A sprung arm carries the left driven wheel of an indoor robot, with its gearmotor, through 13 mm up and 13 mm down; 50 are needed a year. From the wheel's axis and the gear's mounting face (x rearward, z up, y towards the wheel), it turns on a 16 mm pin at x −250, z −15, in two flanged bushes 20 mm outside, 11 mm deep, with 1 mm flanges, between jaws 25.2 mm apart; the gear has a 68 × 5 mm pilot and four M6 threads on an 80 mm circle, a 36 mm hub turns through the arm, and the 50 mm wide tyre starts at y 32. The wheel pushes up with 800 N, 1,080 N at the top, while a 32 mm spring round an upright 12 mm guide presses down at x 120, z 18 with 475 N, 665 N at the top, and a rubber drop stop at x 150 has its top at z −27.

The arm is a flat lever with holes in two directions, so I cut its outline by laser from 25 mm S235 plate, and mill both faces and the seats. It is milled to 23 mm thick: with two bush flanges that makes 25, and leaves 0.2 mm in the jaws, less than rolled plate varies.

Round the axle the plate widens to a 100 mm disc for the gear's screws. A 68 mm recess, 6 deep, centres the gear, a 44 mm hole clears the hub by 4 mm all round, and counterbores 7 mm deep sink the screw heads on the tyre's side.

Behind the axle the bar is 26 mm high. Its underside at z −6 lies 21 mm above the drop stop, which gives 21 × 250/400 = 13 mm at the wheel. The spring stands in a 2 mm deep seat, and its guide passes a 17 mm hole, because the arm tilts 3° each way. Where the bar leaves the disc, 665 N × 60 mm on 23 × 26 mm gives about 15 MPa. Towards the pivot the arm is also twisted, since the tyre's middle lies 45 mm aside: 49,000/(0.23 × 35 × 23²) = 12 MPa of shear.

The model, in CadQuery:

```python
"""Left swing arm."""

import math
import cadquery as cq

WHEEL_D = 180
SWING_T = 23
SWING_PIVOT = -250
PIVOT_Z = 75
SWING_EYE = 17
SWING_TOE = 160
SWING_H = 40
SWING_DISC = 50
TOE_RISE = 14  # the wheel drops 13 and rises 13: a 10 mm sill needs 5 and 10, a 5 % ramp 9.6 each way
GEAR_PILOT = 68
GEAR_PILOT_H = 5
GEAR_BOLT_R = 40
HUB_D = 36
SPRING_X = 120
SPRING_D = 32
SPRING_RECESS = 2
SLEEVE_HOLE = 17
AXLE_Z = WHEEL_D / 2
CLEAR = {2.5: 2.9, 3: 3.4, 4: 4.5, 5: 5.5, 6: 6.6, 8: 9, 10: 11, 12: 13.5}

SWING_END, SWING_PIVOT_AT = SWING_PIVOT - SWING_EYE, (SWING_PIVOT, PIVOT_Z - AXLE_Z)
PILOT_DEPTH = GEAR_PILOT_H + 1


def make_left_swing_arm():
    """In side view: x rearward, y up, the origin on the wheel's axis in the middle of the thickness. The gear lies against the face at z = -t, so z runs towards the wheel."""
    h, t = SWING_H / 2, SWING_T / 2
    arm = (
        cq.Workplane("XY")
        .polyline([(SWING_END, SWING_PIVOT_AT[1] - SWING_EYE), (0, -h), (0, TOE_RISE - h), (SWING_TOE, TOE_RISE - h),
                   (SWING_TOE, h), (0, h), (SWING_END, SWING_PIVOT_AT[1] + SWING_EYE)])
        .close()
        .extrude(t, both=True)
    )
    arm = arm.edges("|Z").edges("<X").fillet(12)
    arm = arm.edges("|Z").edges(">X").edges("<Y").fillet(3)
    arm = arm.edges("|Z").edges(">X").edges(">Y").fillet(8)

    disc = cq.Workplane("XY").circle(SWING_DISC).extrude(t, both=True)
    arm = arm.union(disc)
    arm = (
        arm.edges("|Z")
        .filter(lambda e: abs(math.hypot(e.Center().x, e.Center().y) - SWING_DISC) < 0.01)
        .fillet(20)
    )

    bores = (
        cq.Workplane("XY")
        .circle(HUB_D / 2 + 4)
        .pushPoints([SWING_PIVOT_AT])
        .circle(10)
        .extrude(SWING_T, both=True)
    )
    pilot = cq.Workplane("XY", origin=(0, 0, -t)).circle(GEAR_PILOT / 2).extrude(PILOT_DEPTH)
    arm = arm.cut(bores).cut(pilot)

    arm = (
        arm.copyWorkplane(cq.Workplane("XY", origin=(0, 0, t)))
        .polarArray(GEAR_BOLT_R, 45, 360, 4)
        .cboreHole(CLEAR[6], 11, 7)
    )

    spring_seat = (
        cq.Workplane("XZ", origin=(SPRING_X, h, 0))
        .circle((SPRING_D + 1) / 2)
        .extrude(SPRING_RECESS)
    )
    # off centre: the hole swings toward the pivot
    sleeve = (
        cq.Workplane("XZ", origin=(SPRING_X + 0.3, h - SPRING_RECESS, 0))
        .circle(SLEEVE_HOLE / 2)
        .extrude(SWING_H)
    )
    return arm.cut(spring_seat).cut(sleeve)


result = make_left_swing_arm()
```
